The shaft joins a fan's plastic hub to two ball bearings and turns at 6,300 rpm, for 50,000 hours.

Heights z are from the fan's outlet face.

- Bearing bores are 3 mm. The inner rings lie at z = 2.4 to 6.4 and 11.6 to 15.6. Both must slide on the shaft, because a 3 N spring loads them through it.
- A DIN 471 3 x 0.4 circlip bears on the rear ring's outer face at z = 2.4 and takes the spring's pull.
- The hub is moulded round the shaft from z = 18.4 up to its top at z = 24, and should cover the shaft's end by 1 mm or more. It must neither turn under the bearings' small drag nor slip off under the spring.
- A label closes the opening at z = 0.3. The shaft can move 0.4 mm toward it and mustn't touch.
- The shaft is pushed through both bearings from the inlet side.
- 200,000 a year.

Sliding rings call for a hard, smooth, corrosion-resistant surface, so the shaft is 420 stainless: headed from wire, hardened and ground centreless. Grinding with the pins feeding straight through needs one diameter throughout, here 2.99 mm, which gives the 3 mm rings a nominal 0.01 mm of play.

The pin runs from z = 1.3 to 22.6. That leaves 1 mm to the label, 0.6 mm when pushed, and 1.4 mm of plastic over the top. Chamfers of 0.3 mm lead it into the bearings.

The circlip's groove is 2.8 mm across and 0.5 mm wide. Its upper edge is level with the rear ring's face at z = 2.4.

In the hub, a neck 2.5 mm across and 0.5 mm wide keys the plastic along the axis; a rolled knurl above it keeps the shaft from turning in the hub.

The model, in CadQuery:

```python
"""Shaft. A plain pin, with the clip's groove at one end and a neck in the hub. The knurl above the neck isn't drawn."""

import cadquery as cq

SHAFT_D = 3
JOURNAL_D = SHAFT_D - 0.01  # the inner rings slide on it, so that the spring loads both and keeps the outer rings on their shoulders
CLIP_GROOVE_D = 2.8
CLIP_T = 0.4
BEARING_Z = (2.4, 11.6)
SHAFT_END, SHAFT_TOP, SHAFT_CHAMFER = 1.3, 22.6, 0.3
CLIP_GROOVE = (BEARING_Z[0] - CLIP_T - 0.1, BEARING_Z[0])
NECK_D, NECK = 2.5, (19.4, 19.9)


def groove(d, z):
    return [(r, z[0]), (d / 2, z[0]), (d / 2, z[1]), (r, z[1])]


r, c = JOURNAL_D / 2, SHAFT_CHAMFER

result = (
    cq.Workplane("XZ")
    .polyline([
        (0, SHAFT_END), (r - c, SHAFT_END), (r, SHAFT_END + c),
        *groove(CLIP_GROOVE_D, CLIP_GROOVE),
        *groove(NECK_D, NECK),
        (r, SHAFT_TOP - c), (r - c, SHAFT_TOP), (0, SHAFT_TOP),
    ])
    .close()
    .revolve(360, (0, 0, 0), (0, 1, 0))
)
```
